The lifting head of a trencher swings through 55 degrees on two fixed journals, and this part holds the bronze bush that runs on each: 80 mm outside, 35 mm long under a 90 mm flange. It stands on the inner face of the head's 8 mm side plate, which has 11 mm holes on a 104 mm circle at 14.5, 90, 165.5, 194.5, 270 and 345.5 degrees; the bush's flange faces away from the plate, and its grease hole is 19 mm from the plate at 0 degrees. Up to 18 kN acts across the pivot when the head is lifted with the rotor stalled, in mud, and 600 are needed a year.

The part is a thick ring: 80 mm bore for the pressed bush, 38 mm long, so the bush's end stays 3 mm clear of the plate. The outside is 124 mm, which leaves 5 mm of steel outside the M10 threads and 7 mm inside them.

The threads are blind, 20 mm deep, so no mud or oil finds a way along the screws. Six M10 screws at about 27 kN press the ring to the plate. With a friction coefficient of 0.15 that holds 24 kN, above the 18 kN load, so the screws are not sheared.

Grease enters radially at 0 degrees, halfway along the ring, through a 5 mm hole with an M6 thread for a nipple. It passes between two of the screws, 5 mm clear of their threads. C45 holds the threads and the press fit. Tube is the right stock, as solid bar would turn two fifths of itself into chips.

The model, in FreeCAD:

```python
"""Pivot socket, about the journal's axis: it meets the plate at z = 336 and the bush's flange at z = 298, and 0 degrees is +x."""

import math
import FreeCAD as App
import Part
from FreeCAD import Vector


def polar(centre, radius, angle):
    return (centre[0] + radius * math.cos(math.radians(angle)), centre[1] + radius * math.sin(math.radians(angle)))


EDGE = 0.5
PITCH = {3: 0.5, 4: 0.7, 5: 0.8, 6: 1, 8: 1.25, 10: 1.5, 12: 1.75, 16: 2, 20: 2.5, 24: 3}
TAP_DRILL = {5: 4.2, 6: 5, 8: 6.8, 10: 8.5, 12: 10.2, 16: 14, 20: 17.5, 24: 21}
GREASE_X = 317
PLATE_IN = 336
SOCKET_BOLTS = [polar((0, 0), 52, a) for a in (14.5, 90, 165.5, 194.5, 270, 345.5)]
SOCKET = [(80, 298), (124, 298), (124, PLATE_IN), (80, PLATE_IN)]
SOCKET_THREAD = 20


def drill_depth(size, depth):
    return depth + 1.7 * PITCH[size]


def tapped(size, depth):
    """The room of a blind tapped hole, from z = 0 down."""
    core, deep = TAP_DRILL[size], drill_depth(size, depth)
    tip = 0.18 * core
    thread = Part.makeCylinder(size / 2, depth, Vector(0, 0, -depth))
    drill = Part.makeCylinder(core / 2, deep, Vector(0, 0, -deep))
    point = Part.makeCone(0, core / 2, tip, Vector(0, 0, -deep - tip))
    return thread.multiFuse([drill, point]).removeSplitter()


GREASE_WAY, GREASE_THREAD = Vector(SOCKET[1][0] / 2, 0, GREASE_X), 9


def make_pivot_socket():
    (inner, low), (outer, high) = SOCKET[0], SOCKET[2]
    base = Vector(0, 0, low)
    part = Part.makeCylinder(outer / 2, high - low, base).cut(Part.makeCylinder(inner / 2, high - low, base))
    part = part.makeChamfer(EDGE, [e for e in part.Edges if isinstance(e.Curve, Part.Circle)])

    hole = tapped(10, SOCKET_THREAD)
    for x, y in SOCKET_BOLTS:
        part = part.cut(hole.translated(Vector(x, y, PLATE_IN)))

    # the grease way starts 1 mm outside the socket
    start, inward = GREASE_WAY + Vector(1, 0, 0), Vector(-1, 0, 0)
    part = part.cut(Part.makeCylinder(3, GREASE_THREAD + 1, start, inward))
    part = part.cut(Part.makeCylinder(TAP_DRILL[6] / 2, 26 + 1, start, inward))
    return part.removeSplitter()


result = make_pivot_socket()
Part.show(result)
```
